This is the ring a user turns to set a dial indicator's zero; it also carries dial and window. Heights are from the case's front face, positive to the reader.

The case is 32.1 mm across from 0 to -4 and 30 mm behind that. Its face is flat between 26.6 and 31.5 mm. A sprung wire ring in the case, 0.8 mm wire centred at -1.35, has three lobes reaching 16.73 mm from the axis; they can be pushed in flush. They should draw the bezel onto the case and never let it off.

The dial is 36 mm across and 0.6 mm thick, its back at 0.9. The window's 37.6 mm flange rests on the bezel at 3.1. A front ring, 37.8 mm bore and 39.4 mm outside, reaches down to 1.8, pressed on last from behind. A 26 mm plate must come out through the bezel for service. Stay under 45 mm across; hands are oily. 4,000 a year.

Oily fingers need ribs, and straight ribs come free with an extruded tube. I use aluminium 6063-T6 with 110 V-grooves, 0.3 mm deep, then turn and anodise it. It is 40 mm across.

A 0.9 mm ledge rests on the case and carries the dial; its 28 mm opening lets the plate out. Above it a neck with a 36.2 mm bore surrounds the dial and ends at 3.1 under the window. The neck is 37.85 mm outside, a 0.05 mm press fit for the front ring.

The bore is 32.2 mm, 0.1 mm of play on the case. Its inner groove has a 30° ramp from 33.6 to 33 mm, on which the lobes press and pull the ledge down. Just behind, at -1.85, a square shoulder catches the wire after 0.1 mm of lift and cannot cam it inward.

A lead-in 34.4 mm wide pushes the lobes in during fitting. Outside it the back is flat up to 39 mm, to take the press tool for the front ring.

The model, in CadQuery:

```python
"""Bezel. z = 0 is the dial's face, 1.5 mm above the case's front face; z points to the reader."""

from math import radians, tan
import cadquery as cq

EDGE = 0.2
DIAL_T = 0.6
BEZEL_D, BEZEL_FRONT, BEZEL_BACK, BEZEL_EDGE = 40, 0.1, -5.5, 0.5
KNURLS, KNURL_DEPTH = 110, 0.3
NECK_BORE, NECK_TOP = 36.2, 1.6
BEZEL_BORE = 32.2  # leaves a flat back behind the neck, on which the bezel is pressed into the front ring
LEDGE_D, LEDGE_T = 28, 0.9  # carries the dial and rests on the case
RING_BORE = 37.8
NECK_D = RING_BORE + 0.05  # light press fit: a case knife in the seam lifts the front ring off
WIRE_D, WIRE_DEPTH = 0.8, 1.4
WIRE_SEAT_D = 33.6
WIRE_GROOVE_W = 0.9
CATCH_D, CATCH_PLAY = 33, 0.1  # the square shoulder that the lobes catch behind, and the lift before they meet it
RAMP, WIRE_SEAT_W = radians(30), 0.6  # the lobes press on a ramp from shoulder to floor, and so draw the bezel onto the case
RAMP_L = (WIRE_SEAT_D - CATCH_D) / 2 / tan(RAMP)
MOUTH_D, MOUTH_L = 34.4, 1.5  # the bezel's lead-in
CASE_Z = -DIAL_T - LEDGE_T
WIRE_Z = CASE_Z - WIRE_DEPTH + (WIRE_GROOVE_W - WIRE_D) / 2  # against the front wall of the case's groove
CATCH_Z = WIRE_Z - WIRE_D / 2 - CATCH_PLAY

profile = [
    # outside, from the back to the top of the neck
    (MOUTH_D / 2, BEZEL_BACK),
    (BEZEL_D / 2 - BEZEL_EDGE, BEZEL_BACK),
    (BEZEL_D / 2, BEZEL_BACK + BEZEL_EDGE),
    (BEZEL_D / 2, BEZEL_FRONT - BEZEL_EDGE),
    (BEZEL_D / 2 - BEZEL_EDGE, BEZEL_FRONT),
    (NECK_D / 2, BEZEL_FRONT),
    (NECK_D / 2, NECK_TOP - EDGE),
    (NECK_D / 2 - EDGE, NECK_TOP),
    # neck bore and ledge
    (NECK_BORE / 2, NECK_TOP),
    (NECK_BORE / 2, -DIAL_T),
    (LEDGE_D / 2, -DIAL_T),
    (LEDGE_D / 2, CASE_Z),
    # bore, with the wire's seat and the lead-in
    (BEZEL_BORE / 2, CASE_Z),
    (BEZEL_BORE / 2, CATCH_Z + RAMP_L + WIRE_SEAT_W),
    (WIRE_SEAT_D / 2, CATCH_Z + RAMP_L + WIRE_SEAT_W),
    (WIRE_SEAT_D / 2, CATCH_Z + RAMP_L),
    (CATCH_D / 2, CATCH_Z),
    (BEZEL_BORE / 2, CATCH_Z),
    (BEZEL_BORE / 2, BEZEL_BACK + MOUTH_L),
]
bezel = cq.Workplane("XZ").polyline(profile).close().revolve(360, (0, 0), (0, 1))

knurls = (
    cq.Workplane("XY", origin=(0, 0, BEZEL_BACK))
    .polarArray(BEZEL_D / 2, 0, 360, KNURLS)
    .polygon(4, 2 * KNURL_DEPTH)
    .extrude(NECK_TOP - BEZEL_BACK)
)

result = bezel.cut(knurls)
```
